- Job: the swinging half of a rocker pivot in an indoor robot's base. The rocker carries a driven wheel at one end and a castor at the other.
- Datum: the pivot axis, which is level.
- Pivot pin: fixed to the chassis, 12 mm in diameter, with 30 mm between the two faces that hold the eye endways.
- Rocker: a 5 mm steel plate whose top lies 13 mm below the axis. The eye stands on it and can be fastened from below.
- End stop: a rubber-sleeved pin on the chassis, 12 mm over the rubber, 24 mm straight above the axis. It reaches 15 mm in from one of the faces that hold the eye, its rubber 14 mm. The eye must meet it after 4.8 degrees of swing either way.
- Loads: 220 N across the pivot over bumps, in a line 25.5 mm outward of the eye's middle, since the driven wheel stands out to the side; and 110 N from the stop.
- Dry, dusty floors; no regular greasing.
- 120 a year.

The eye has to swing on a plain pin without grease and also end its own travel. I cut it from 40 x 50 mm aluminium bar, so only the end faces and holes need machining.

Two flanged composite bushes, 12 x 14 mm, run dry. Their middles lie 20.8 mm apart, and the load 25.5 mm outward of the eye's middle, so the outer bush takes 220 / 2 + 220 x 25.5 / 20.8 = 380 N. That is 380 / (12 x 9) = 3.5 MPa, far below what such bushes bear dry. Their flanges are 1 mm thick, and I leave 0.1 mm of play at each end, so the block is 30 - 2 - 0.2 = 27.8 mm long.

The stop is a plain 16 mm hole round the 12 mm rubber: 2 mm of travel at 24 mm radius gives the 4.8 degrees. No separate stop piece is needed. Between this hole and the bush bore 9 mm of metal remains, and 5 mm above it.

Two M5 threads in the foot, 24 mm apart, take screws from under the rocker. They pass the bush bore with 2.5 mm of wall.

The model, in FreeCAD:

```python
"""Pivot eye. Takes two bushes; the sides of its wide hole meet the rubber stop at the ends of the rocker's swing.
Drawn with the pivot axis along z, from one end face, and with y up."""

import FreeCAD as App
import Part
from FreeCAD import Vector

PITCH = {3: 0.5, 4: 0.7, 5: 0.8, 6: 1.0, 10: 1.5}
THREAD_DEPTH = {4: 9.5, 5: 12.5}  # of blind threads


def both_sides(*points):
    """Each point and its mirror image in x."""
    return [(side * x, *rest) for x, *rest in points for side in (-1, 1)]


CHASSIS_Z = 45
PIVOT_Z = 58
PIVOT_BAR = (40, 50)
PIVOT_PITCH = 24
PIVOT_PLAY = 0.1
PIVOT_SCREW = (12, 30, 18, 8)
PIVOT_BUSH = (12, 14, 9, 20)  # flanged composite bush: bore, outside, length, flange
ROCKER_STOP_RADIUS = 24
ROCKER_STOP_HOLE = 16


def cut_holes(work, places, diameter, depth):
    """Flat-bottomed holes that run into the work along each place's -z."""
    return work.cut([Part.makeCylinder(diameter / 2, depth, point, -z_dir) for point, z_dir in places])


def cut_tapped(work, places, size):
    """Blind threads, drilled two pitches deeper."""
    work = cut_holes(work, places, size, THREAD_DEPTH[size])
    return cut_holes(work, places, size - PITCH[size], THREAD_DEPTH[size] + 2 * PITCH[size])


def facing(direction, *points):
    """A place at each point, with its z along the direction."""
    return [(Vector(*point), Vector(*direction)) for point in points]


def pivot_screws(middle):
    """Under the eye, whose middle lies so far along the pivot."""
    return facing((0, -1, 0), *both_sides((PIVOT_PITCH / 2, CHASSIS_Z - PIVOT_Z, middle)))


BUSH_WALL = 1
EYE_START = PIVOT_PLAY + BUSH_WALL  # along the pivot
EYE_T = PIVOT_SCREW[1] - 2 * EYE_START
EYE_HOLES = [(0, PIVOT_BUSH[1], 0.8), (ROCKER_STOP_RADIUS, ROCKER_STOP_HOLE, 0.4)]

block = Part.makeBox(*PIVOT_BAR, EYE_T, Vector(-PIVOT_BAR[0] / 2, CHASSIS_Z - PIVOT_Z, 0))
for y, diameter, lead in EYE_HOLES:
    block = cut_holes(block, facing((0, 0, 1), (0, y, EYE_T)), diameter, EYE_T)
    sink = diameter / 2 + lead
    for z, inward in ((0, 1), (EYE_T, -1)):
        block = block.cut(Part.makeCone(sink, 0, sink, Vector(0, y, z), Vector(0, 0, inward)))
block = cut_tapped(block, pivot_screws(EYE_T / 2), 5)

result = block
Part.show(result)
```
